A hardened steel pin, 1.98 mm across, is the axle of two gears in a servo. Its foot must be held firmly in the gearbox deck, without turning or working loose, while the gears pull it sideways with about 120 N at stall. The pin's upper end is carried in the top cover.

The deck is glass-filled nylon, 2 mm thick, between z=24.7 and 26.7 above the case's underside. Its seat will be moulded to suit your part, but must not break through to the motor room below. The pin comes in from above and its foot ends at z=25.5. A steel gear turns on the pin, with its lower face at z=27.0, and may rest on your part. There is grease all round. One per servo, 50,000 a year.

Pressed straight into the nylon, the pin would bear on less than 2 mm of width, and the plastic would creep. A brass bush 4 mm across about halves the pressure: 120 N / (4 × 0.9 mm) = 33 MPa in the deck, counting only the length between chamfers. Brass also makes a good thrust face for the steel gear.

The bush is 1.5 mm long, from z=25.45 to 26.95. It stands 0.25 mm above the deck, so the gear rubs on brass and never on nylon, with 0.05 mm of play. Below it, 0.75 mm of deck stays closed.

The bore is 1.95 mm, 0.03 mm tight on the pin. A 0.2 mm chamfer at the upper mouth guides the pin in. The outer edges have 0.1 mm chamfers, which help the bush into its seat. It is turned and knurled from bar, and the bore is then reamed to size.

A smooth outside would be only 0.05 mm tight in its 3.95 mm seat, and as the nylon creeps that grip fades, so the bush could turn or work loose. The outside therefore has a fine straight knurl, 4.0 mm across the crests: 42 grooves, 0.05 mm deep and 0.3 mm apart. The nylon creeps into them and keeps the bush from turning. They don't keep it from rising, but the spur gears push only sideways, and the top cover stops the pin after 0.2 mm.

The model, in CadQuery:

```python
"""Deck bush, drawn upside down: z = 0 is its upper face, 26.95 above the case's underside, where the pin enters."""

import cadquery as cq

PIN_EDGE = 0.2
GEAR_EDGE = 0.1
BUSH_D = 4  # across the knurl's crests
BUSH_L = 1.5
DECK_BUSH_BORE = 1.95
KNURL_DEPTH = 0.05
KNURL_GROOVES = 42

bore = DECK_BUSH_BORE

r, R, e = bore / 2, BUSH_D / 2, GEAR_EDGE
bush = (
    cq.Workplane("XZ")
    .polyline([(r + PIN_EDGE, 0), (R - e, 0), (R, e), (R, BUSH_L - e), (R - e, BUSH_L), (r, BUSH_L), (r, PIN_EDGE)])
    .close()
    .revolve(360, (0, 0), (0, 1))
)

# straight knurl: 90 degree grooves, which the nylon creeps into
groove = (
    cq.Workplane("XY")
    .polyline([(-KNURL_DEPTH, 0), (KNURL_DEPTH, -2 * KNURL_DEPTH), (KNURL_DEPTH, 2 * KNURL_DEPTH)])
    .close()
    .extrude(BUSH_L)
)
knurl = (
    cq.Workplane("XY")
    .polarArray(R, 180 / KNURL_GROOVES, 360, KNURL_GROOVES)
    .eachpoint(lambda loc: groove.val().moved(loc))
)

result = bush.cut(knurl)
```
